Behind a gantry's cross beam runs a drag chain, 250 mm wide, with a robot's cables. We need the trough that it lies in. Three equal troughs follow end to end at 2,800 mm, and the middle one holds the chain's fixed end.

Datum: the trough's middle, x along the beam.

- Each trough is welded to two brackets. The middle one's are 2,400 mm apart, at x = ±1,200; the outer ones' stand 640 mm from x = 0 toward the beam's middle and 800 mm toward its end.
- The chain's fixed end is at x = 4. Two M5 screws hold it, at x = −56 and 118 mm to each side.
- The cables come up from below at x = 104, through a rubber grommet that needs a 150 mm hole.
- Both runs of the full chain weigh 20 kg/m.
- There is 300 mm of width.

120 a year.

A flat 6 mm sheet would sag by more than 100 mm between the brackets. Folding up both edges solves that and guides the chain as well.

The trough is laser-cut S235, 6 mm thick, folded to a channel 290 mm wide with 60 mm sides. Inside it is 278 mm wide, which puts the walls 14 mm from the chain on each side. At the floor the bends take 9 mm of that, so the chain can shift by 5 mm before its edge meets them. The length is 2,790 mm, which leaves a 10 mm gap to the next trough.

Chain and trough together weigh about 380 N/m, or 0.27 kN m at mid-span. At the 150 mm cable opening, the weakest section, that gives 24 N/mm². The sag is a little over 1 mm.

The sheet is thick enough to tap M5 directly for the chain's end. All three troughs get the same holes, so there is one part to cut and none to mix up.

The model, in CadQuery:

```python
"""Beam trough."""

import cadquery as cq


class POSE:
    y = 2796


class CHAIN:
    band = 14
    ear_screw = 5
    sheet = 6
    way = 150
    way_at = 100


class Y_CHAIN:  # behind the beam; it carries itself
    width = 250
    run = 3500
    reach = 700
    end = POSE.y
    trough = (2790, 290, 60)


def folded(w, h, thick, high):
    """Sheet on z = 0, w by h over its outside, with flanges folded up along both long sides."""
    bend = 2.5 * thick
    y = h / 2
    return (
        cq.Workplane("YZ")
        .moveTo(-y, high)
        .lineTo(-y, bend)
        .tangentArcPoint((-y + bend, 0), relative=False)
        .lineTo(y - bend, 0)
        .tangentArcPoint((y, bend), relative=False)
        .lineTo(y, high)
        .lineTo(y - thick, high)
        .lineTo(y - thick, bend)
        .tangentArcPoint((y - bend, thick), relative=False)
        .lineTo(-y + bend, thick)
        .tangentArcPoint((-y + thick, bend), relative=False)
        .lineTo(-y + thick, high)
        .close()
        .extrude(w / 2, both=True)
    )


def chain_ears(c):
    return [(c.run - 60, side * (c.width - CHAIN.band) / 2) for side in (-1, 1)]


c = Y_CHAIN
fixed_end = Y_CHAIN.run - Y_CHAIN.end - Y_CHAIN.reach

length, wide, high = c.trough
ear_holes = (
    cq.Workplane("XY")
    .pushPoints([(fixed_end - c.run + x, y) for x, y in chain_ears(c)])
    .circle(CHAIN.ear_screw / 2)
    .extrude(CHAIN.sheet)
)
way_hole = (
    cq.Workplane("XY")
    .center(fixed_end + CHAIN.way_at, 0)
    .circle(CHAIN.way / 2)
    .extrude(CHAIN.sheet)
)
trough = folded(length, wide, CHAIN.sheet, high).cut(ear_holes).cut(way_hole)

result = trough
```
